Loose M2.5 screws with 5 mm heads get dropped on the deck of our screwdriving machine, and they must not roll into the two long slots through which the tables are driven. Design the barrier round one slot. It should also stiffen the slot's edges, since the deck is only 1.5 mm steel and people lean on it.

Take the slot's centre on the deck's top face as datum, y along the slot. The slot is 32 x 512 mm, and a 28 mm wide rib travels in it. A saddle on that rib passes overhead: its underside is 4 mm above the deck, and its inner side faces are at x = ±41.5. At each end a cover support, 80 mm wide, stands on your part from y = 255.5 to 275. Its M4 screws at x = ±21, y = ±267 go on down through the deck into the blocks it rests on. The deck is in two parts, which meet 70 mm behind the slot's centre and slide off to the front and the rear. The rib's carriage passes 2.5 mm below it. Indoor use; 400 a year.

A rolling screw can't climb a step higher than its head's radius, here 2.5 mm. The saddle leaves 4 mm. A flat frame 3 mm thick meets both, with 1 mm of air under the saddle.

It is laser-cut from 5052 aluminium sheet and powder coated white. The cut gives the outline and every hole, and twelve of the holes are then countersunk on a drill press. Nothing is folded or milled.

The frame is 80 mm wide, which leaves 1.5 mm to the saddle on each side, and 550 mm long, so both cover supports stand on it fully. Its opening repeats the deck's 32 x 512 mm slot and keeps 2 mm clear of the rib. That leaves a 24 mm strip along each edge of the slot. Aluminium has a third of steel's stiffness, so at twice the thickness the strip is 2³ / 3 = 2.7 times as stiff as the deck under it. Four 4.5 mm holes let the cover supports' screws clamp its ends to the deck.

The end screws alone wouldn't stiffen the slot's edges: people lean on the deck beside the frame, and between those screws, 534 mm apart, the deck would sag away from the frame and get no help from it. So twelve M3 x 5 countersunk screws hold the strips to the deck, at x = ±28 and y = ±50, ±90 and ±180, which leaves at most 100 mm between screws. Strip and deck then sag together, and are 1 + 2.7 = 3.7 times as stiff as the deck alone. The frame's holes for them are 3.4 mm, countersunk to 6.8 mm, so that the heads lie flush under the saddle. The deck's designer is asked for twelve M3 threads at the same places, eight in the front part and four in the rear one; the deck's 1.5 mm holds three turns. The screws end 0.5 mm below the deck, which leaves 2 mm to the carriage. Nuts under the deck would catch on the blocks at the slot's ends; with tapped holes its two parts still slide off once the screws are out.

The model, in build123d:

```python
"""Y plinth."""

from build123d import *

SIDES = (-1, 1)
CUT = Mode.SUBTRACT
CLEARANCE = {3: 3.4, 4: 4.5, 5: 5.5, 6: 6.6, 8: 9}
COUNTERSINK = {3: 6.8, 4: 9.1, 5: 11.3}
BUFFER = 5
Y_TRAVEL = 404
Y_CARRIAGE = 96
Y_STOP = (Y_TRAVEL + Y_CARRIAGE) / 2 + BUFFER
DECK_SCREWS = [(12, -21), (12, 21)]
RIB_SLOT = (32, 2 * Y_STOP + 2)
Y_COVER_W = 80
Y_COVER_HALF = Y_STOP + DECK_SCREWS[0][0]
PLINTH_T, COVER_END_OUT = 3, 8
STRIP_SCREWS = [(x, y) for x in (-28, 28) for y in (-180, -90, -50, 50, 90, 180)]  # M3 x 5 into the deck, on both sides of its joint


def square(x, y):
    """The four corners of a hole pattern, from its half pitches."""
    return [(i * x, j * y) for i in SIDES for j in SIDES]


def pierce(d, points):
    with Locations(*points):
        Circle(d / 2, mode=CUT)


with BuildPart() as part:
    with BuildSketch():
        RectangleRounded(Y_COVER_W, 2 * (Y_COVER_HALF + COVER_END_OUT), 2)
        RectangleRounded(*RIB_SLOT, 2, mode=CUT)
        pierce(CLEARANCE[4], square(DECK_SCREWS[1][1], Y_COVER_HALF))
        pierce(CLEARANCE[3], STRIP_SCREWS)
    extrude(amount=PLINTH_T)
    with Locations(*[(x, y, PLINTH_T) for x, y in STRIP_SCREWS]):  # the heads lie flush under the saddle
        Cone(CLEARANCE[3] / 2, COUNTERSINK[3] / 2, (COUNTERSINK[3] - CLEARANCE[3]) / 2, align=(Align.CENTER, Align.CENTER, Align.MAX), mode=CUT)

result = part.part
```
